- Backbone and heat sink of a slim light head that must pass a 20 mm gap.
- Datum: the root end, the back face and the middle of the width.
- An LED strip, 126 × 6 × 1 mm, gives off about 2 W of heat. The surface may reach 60 °C in air of 25 °C.
- A clear cover, 10.2 wide, stands over the strip. Its 0.8 mm side walls end in feet 0.7 thick that turn in by 0.8.
- Two 0.8 mm wires run the full length to a torch at the tip, 137.5 from the root.
- End pieces clamp the flanks, 13 apart, in sockets 11.4 deep. Each sends a 4.3 mm boss in from one side and a 2 mm screw from the other, 4.25 from the back face, at 5.5 and 133 along. Beads of 0.6 mm radius stand in by 0.45, 2.1 to each side of that line.
- The root's socket ends at 15. 50 N may act 146 along.
- 100,000 a year.

Heat and length both point to one constant section, so the bar is extruded in aluminium 6063-T6, sawn to 137.5 mm, drilled and anodised black. The section is 11 × 13 mm.

The strip lies in a bed between two low kerbs, which place it and keep its adhesive out of the slots beside them. The cover's feet hook under those kerbs with 0.2 mm of play, so it slides in from the end. Beneath the bed a hollow carries the torch wires.

Three flutes run along each flank. The outer two take the beads of the end pieces, so the bar cannot rock on its screw. At the flutes the flank is still 1.05 mm thick. Sideways, 50 N acts 131 mm from the socket's mouth. Taking the flanks alone, 6,550 N mm over 11 mm and 11.5 mm² gives about 52 MPa, well below the alloy's yield of about 170.

The cross holes are 4.7 mm on one flank for the boss and 2.2 mm on the other for the screw.

The model, in FreeCAD:

```python
"""Bar. The root end lies at z = 12 and the back face at x = 9.25; the middle of the width is y = 0."""

import FreeCAD as App
import Part
from FreeCAD import Vector

CLEAR_D = 2.2
BAR_X, BAR_DEEP, BAR_WIDE, BAR_FROM, BAR_TO, BAR_WALL = 14.75, 11, 13, 12, 149.5, 1.2
BAR_BACK = BAR_X - BAR_DEEP / 2
BED_X = 18.9
COB_WIDE = 6
LENS_HALF = 5.1
LENS_WALL = 0.8
LENS_PLAY = 0.2
LENS_FOOT = 17.1
HOOK_THICK = 0.7
HOOK_REACH = 0.8
KERB_HIGH = 0.5
HOLLOW_TOP = 15.9
FLUTE_PITCH, FLUTE_R, FLUTE_DEPTH = 2.1, 0.6, 0.45
FLUTE_Y = BAR_WIDE / 2 + FLUTE_R - FLUTE_DEPTH
CROSS_X = 13.5
ROOT_SCREW = 17.5
TIP_SCREW = 145
CROSS_HOLE = 4.7
CAP_DEEP = 15.5
CAP_FRONT = BAR_X + CAP_DEEP / 2


def about_x(half):
    return half + [(x, -y) for x, y in half[::-1] if y]


def rounded_box(back, deep, wide, radius):
    """A box as long as the bar, centred on y = 0, with its long edges rounded."""
    box = Part.makeBox(deep, wide, length, Vector(back, -wide / 2, BAR_FROM))
    return box.makeFillet(radius, [e for e in box.Edges if e.BoundBox.ZLength > length / 2])


floor, ledge, kerb = LENS_FOOT - LENS_PLAY, LENS_FOOT + HOOK_THICK + LENS_PLAY, BED_X + KERB_HIGH
bed, rail, lip = COB_WIDE / 2 + 0.2, LENS_HALF - LENS_WALL - LENS_PLAY, LENS_HALF + LENS_PLAY
length = BAR_TO - BAR_FROM

bar = rounded_box(BAR_BACK, BAR_DEEP, BAR_WIDE, 0.7)

# hollow for the torch wires
hollow = rounded_box(BAR_BACK + BAR_WALL, HOLLOW_TOP - BAR_BACK - BAR_WALL, BAR_WIDE - 3, 0.5)

# Two kerbs place the strip and keep its adhesive out of the slots, where the lens hooks under them
outline = about_x([(BED_X, bed), (kerb, bed), (kerb, rail), (ledge, rail), (ledge, rail - HOOK_REACH),
                   (floor, rail - HOOK_REACH), (floor, lip), (CAP_FRONT, lip)])
points = [Vector(x, y, BAR_FROM) for x, y in outline]
lens_seat = Part.Face(Part.makePolygon(points + points[:1])).extrude(Vector(0, 0, length))

flutes = [
    Part.makeCylinder(FLUTE_R, length, Vector(CROSS_X + i * FLUTE_PITCH, y, BAR_FROM))
    for i in (-1, 0, 1)
    for y in (-FLUTE_Y, FLUTE_Y)
]

screws = [Vector(CROSS_X, 0, z) for z in (ROOT_SCREW, TIP_SCREW)]
cross_holes = [Part.makeCylinder(CROSS_HOLE / 2, BAR_WIDE, p, Vector(0, 1, 0)) for p in screws]
clear_holes = [Part.makeCylinder(CLEAR_D / 2, BAR_WIDE, p, Vector(0, -1, 0)) for p in screws]

result = bar.cut(hollow).cut(lens_seat).cut(flutes).cut(cross_holes).cut(clear_holes).removeSplitter()
Part.show(result)
```
